- A lashing point under the short edge of a carrier's deck. Users hook or thread 35 mm ratchet straps through it.
- Datum: the underside of a steel pad, 86 mm along the deck's edge and 50.8 mm across, to which the part is welded.
- The deck's skirt hangs 3.3 mm outboard of the pad, and ends 1.8 mm below its underside. Straps come in beneath the skirt.
- Load: 500 kg (4.9 kN), pulling straight outward.
- Outdoors; painted with the deck. Edges must not cut the straps.
- Needed: 600 a year.

The part is a U whose two legs are welded to the pad, so the pad closes the eye. It hangs 30.8 mm down, which leaves 17 mm open below the skirt for a hook. The eye is 48 mm wide, for a 35 mm strap.

The outward pull bends the legs across their thickness. The bar's middle is 24.8 mm below the weld, so the moment is 4,905 x 24.8 = 122 N m. Two legs, 13 mm wide and 12.7 mm thick, see 174 MPa. S355 gives a factor of two on yield; S235 would give only 1.35.

It is laser-cut from plate in one piece, so there is no bend to crack. Afterwards it is tumbled, which takes off the burrs, but rounds the edges by only a few tenths of a millimetre. That is still sharp for a strap 2 to 3 mm thick that is pulled tight round the bar: the edge's radius should be no less than the strap's thickness. So the bar's four long edges are milled to a 3 mm radius before tumbling. The bar is straight for only 32 mm, less than the strap's width, so the rounding runs on round the eye's corners and a little way up the legs. It stops 8.8 mm below the weld, where the legs keep their full section; where it stops, they see 127 MPa.

The rounding takes 12% off the bar's section modulus and leaves 283 mm3. Even if the bar's ends were free to turn, on a span of 61 mm, a hook that pulls at its middle would bend it to 264 MPa, which leaves a factor of 1.3 on the yield of S355.

CAD program (FreeCAD, mm):

```python
"""End loop. y is up: the bar's underside is y = 0, and the legs meet the pad's underside at y = END_LOOP_H. z runs through the plate's thickness."""

import math

import FreeCAD as App
import Part
from FreeCAD import Vector

DECK_TOP = 517
SKIN_T = 3.04
UNDER = DECK_TOP - SKIN_T
SLEEVE = 50.8
LOOP_T, LOOP_W, LOOP_LEG, LOOP_BAR, LOOP_R, LOOP_LOW = 12.7, 74, 13, 12, 21, 426
LOOP_PAD_T = 6.35
LOOP_EDGE_R, LOOP_EDGE_TOP = 3, LOOP_R + 1  # rounded for the straps up to this height; above it the legs stay square for the weld
END_LOOP_H = UNDER - SLEEVE - LOOP_PAD_T - LOOP_LOW


def line(start, end):
    return Part.LineSegment(Vector(*start), Vector(*end)).toShape()


def corner(start, center, radius, side, end):
    """The arc of a lower corner; side is 1 on the right and -1 on the left."""
    d = radius * math.sqrt(0.5)
    middle = Vector(center[0] + side * d, center[1] - d)
    return Part.Arc(Vector(*start), middle, Vector(*end)).toShape()


half, eye, top = LOOP_W / 2, LOOP_W / 2 - LOOP_LEG, END_LOOP_H
inner_r = LOOP_R - LOOP_LEG
flat = half - LOOP_R  # half the bar's straight length
outer_y, inner_y = LOOP_R, LOOP_BAR + inner_r

profile = Part.Wire([
    line((-flat, 0), (flat, 0)),
    corner((flat, 0), (flat, outer_y), LOOP_R, 1, (half, outer_y)),
    line((half, outer_y), (half, LOOP_EDGE_TOP)),
    line((half, LOOP_EDGE_TOP), (eye, LOOP_EDGE_TOP)),
    line((eye, LOOP_EDGE_TOP), (eye, inner_y)),
    corner((eye, inner_y), (flat, inner_y), inner_r, 1, (flat, LOOP_BAR)),
    line((flat, LOOP_BAR), (-flat, LOOP_BAR)),
    corner((-flat, LOOP_BAR), (-flat, inner_y), inner_r, -1, (-eye, inner_y)),
    line((-eye, inner_y), (-eye, LOOP_EDGE_TOP)),
    line((-eye, LOOP_EDGE_TOP), (-half, LOOP_EDGE_TOP)),
    line((-half, LOOP_EDGE_TOP), (-half, outer_y)),
    corner((-half, outer_y), (-flat, outer_y), LOOP_R, -1, (-flat, 0)),
])
part = Part.Face(profile).extrude(Vector(0, 0, LOOP_T))

# the bar's long edges; the fillet follows them round the corners
bar_edges = [e for e in part.Edges if abs(e.CenterOfMass.x) < 0.01]
part = part.makeFillet(LOOP_EDGE_R, bar_edges)

legs = [Part.makeBox(LOOP_LEG, top - LOOP_EDGE_TOP, LOOP_T, Vector(x, LOOP_EDGE_TOP, 0)) for x in (eye, -half)]

result = part.multiFuse(legs).removeSplitter()
Part.show(result)
```
